Design the spinning body of an air-driven ultracentrifuge: it carries six open tubes, 4.8 x 19.9 mm with 0.2 mm walls and 175 µL each, at up to 100,000 rpm, below half of yield, and gives 130,000 x g at 95,000 rpm without spilling. From its tip upward it rides on a 100° stator cone, with jets at 9 to 13 mm radius and smooth bands at 5 to 7.5 mm and beyond 14 mm; a PTFE brake sleeve, 7.4 mm across and 7 mm long, sits flush in the tip, and a flexible disc, 22.6 x 0.3 mm, must snap in over the tubes. It must stay within 38 mm diameter, 35 mm height and 43 g, let tweezers reach the tubes and fingers lift it, and bear detergent and ethanol; 300 a year.

Tube angle comes first. With the cavities' outer ends at 14.7 mm radius, 30° would make the mouths collide and 10° would spill; 18° leaves about 0.5 mm between the 6 mm lead-ins and holds about 198 µL. Cavities are 5 mm across and 20.2 mm deep.

The volume is 13.1 cm³: 58 g in titanium, 37 g in aluminium. I estimate 145 MPa peak stress, to be proved by spinning, so 7075-T6 with about 500 MPa yield.

I turn it from bar: a 34 mm belt, a 19° upper cone, and a 24 mm collar with a step below for fingers. Cavities are then milled on an angle plate. Twenty-four shallow flutes run from 8 to 13.5 mm radius, leaving both bands smooth. The rim opens at 21.6 mm and is undercut to 22.4 mm, to catch the disc. A 12.5 mm recess breaks into the cavities for tweezers. A 7.3 mm hole, 7 mm deep, grips the sleeve. Anodising resists ethanol and neutral detergent; alkaline detergent strips it and pits the metal, where cracks can start, so the rotor must be washed with neutral detergent only.

The part in build123d (millimetres):

```python
"""Rotor."""

from math import radians, sin, sqrt, tan
from build123d import *

ROTOR_H = 31
COLLAR_D, COLLAR_H, RIM_EDGE = 24, 2.7, 0.4
NECK = 0.4  # step under the collar
BODY_ANGLE, BELT_D = 19, 34
TURBINE_ANGLE = 50  # half of the 100 degree cone that rides on the instrument's stator
TIP_D = 9.6
RIM_D, RIM_H = 21.6, 0.9
UNDERCUT = 0.4  # behind the rim's lip, about square to the cap's seat
RECESS_D, RECESS_DEPTH = 12.5, 8  # lets tweezers reach the tubes
BORE_D = 10
BORE_DEPTH, BORE_CORNER, LEDGE_CORNER = 14, 1.5, 0.5  # corners that a swab can wipe
CAVITIES, CAVITY_ANGLE, FIRST_CAVITY = 6, 18, 45
CAVITY_D, CAVITY_DEPTH, R_MAX = 5, 20.2, 14.7  # a tube ends 0.3 below the cap's seat; at speed it swells to the wall, and springs back free
MOUTH_D, MOUTH_ANGLE = CAVITY_D + 1, 60  # lead-in
FLUTES, FLUTE_W, FLUTE_DEPTH, FLUTE_OFFSET = 24, 1.5, 0.7, 4.5
FLUTE_FROM_R, FLUTE_TO_R = 8, 13.5  # plain bands remain for levitation air and for the pad
SOCKET_D, SOCKET_DEPTH = 7.3, 7
SOCKET_LEAD = 0.2
SEAT_SLOPE = tan(radians(CAVITY_ANGLE))  # the cap's seat is square to the cavities
TURBINE_SLOPE = 1 / tan(radians(TURBINE_ANGLE))
UNDERCUT_R = RIM_D / 2 + UNDERCUT
NECK_R, NECK_Z = COLLAR_D / 2 - NECK, ROTOR_H - COLLAR_H - NECK
BELT_TOP = NECK_Z - (BELT_D / 2 - NECK_R) / tan(radians(BODY_ANGLE))
MOUTH_R = R_MAX - CAVITY_D / 2 - (CAVITY_DEPTH - CAVITY_D / 2) * sin(radians(CAVITY_ANGLE))
CAVITY_TURNS = [FIRST_CAVITY + k * 360 / CAVITIES for k in range(CAVITIES)]


def turbine_z(r):
    """Height of the turbine cone at a radius."""
    return (r - TIP_D / 2) * TURBINE_SLOPE


def seat_z(r):
    """Height of the cap's seat at a radius."""
    return ROTOR_H - RIM_H - (UNDERCUT_R - r) * SEAT_SLOPE


def mouth(turn):
    """The middle of a cavity's mouth, with z pointing out of the cavity."""
    return Rot(0, 0, turn) * Pos(MOUTH_R, 0, seat_z(MOUTH_R)) * Rot(0, -CAVITY_ANGLE, 0)


def flute_floor():
    """The arc of a flute's floor in its own plane, from the inner end outward."""
    ends = [(sqrt(r**2 - FLUTE_OFFSET**2), turbine_z(r)) for r in (FLUTE_FROM_R, FLUTE_TO_R)]
    return SagittaArc(*ends, FLUTE_DEPTH)


with BuildPart() as cavity:
    with BuildSketch(Plane.XZ):
        with BuildLine():
            r = CAVITY_D / 2
            lead = (MOUTH_D / 2 - r) / tan(radians(MOUTH_ANGLE / 2))
            wall = Polyline((0, -CAVITY_DEPTH), (0, lead), (MOUTH_D - r, lead), (r, -lead), (r, r - CAVITY_DEPTH))
            RadiusArc(wall @ 1, wall @ 0, r)
        make_face()
    revolve(axis=Axis.Z)

floor = flute_floor()
with BuildPart() as flute:
    with BuildSketch():
        SlotOverall(2 * floor.radius, FLUTE_W)
        split(bisect_by=Plane.YZ)
    revolve(axis=Axis.Y)

with BuildPart() as rotor:
    with BuildSketch(Plane.XZ) as section:
        Polygon(
            (0, SOCKET_DEPTH), (SOCKET_D / 2, SOCKET_DEPTH), (SOCKET_D / 2, 0),  # socket
            (TIP_D / 2, 0), (BELT_D / 2, turbine_z(BELT_D / 2)), (BELT_D / 2, BELT_TOP),  # turbine cone and belt
            (NECK_R, NECK_Z), (COLLAR_D / 2, ROTOR_H - COLLAR_H), (COLLAR_D / 2, ROTOR_H),  # neck and collar
            (RIM_D / 2, ROTOR_H), (UNDERCUT_R, seat_z(UNDERCUT_R)), (RECESS_D / 2, seat_z(RECESS_D / 2)),  # undercut and seat
            (RECESS_D / 2, ROTOR_H - RECESS_DEPTH), (BORE_D / 2, ROTOR_H - RECESS_DEPTH),  # recess
            (BORE_D / 2, ROTOR_H - BORE_DEPTH), (0, ROTOR_H - BORE_DEPTH), align=None)  # central bore
        fillet(section.vertices().group_by(Axis.Y)[-1].sort_by(Axis.X)[-1], RIM_EDGE)
        chamfer(section.vertices().group_by(Axis.Y)[0].sort_by(Axis.X)[0], SOCKET_LEAD)
        fillet(section.vertices().sort_by_distance((RECESS_D / 2, ROTOR_H - RECESS_DEPTH))[0], LEDGE_CORNER)
        fillet(section.vertices().sort_by_distance((BORE_D / 2, ROTOR_H - BORE_DEPTH))[0], BORE_CORNER)
    revolve(axis=Axis.Z)
    with Locations(*[mouth(turn) for turn in CAVITY_TURNS]):
        add(cavity.part, mode=Mode.SUBTRACT)
    with PolarLocations(0, FLUTES), Locations((floor.arc_center.X, FLUTE_OFFSET, floor.arc_center.Y)):
        add(flute.part, mode=Mode.SUBTRACT)

result = rotor.part
```
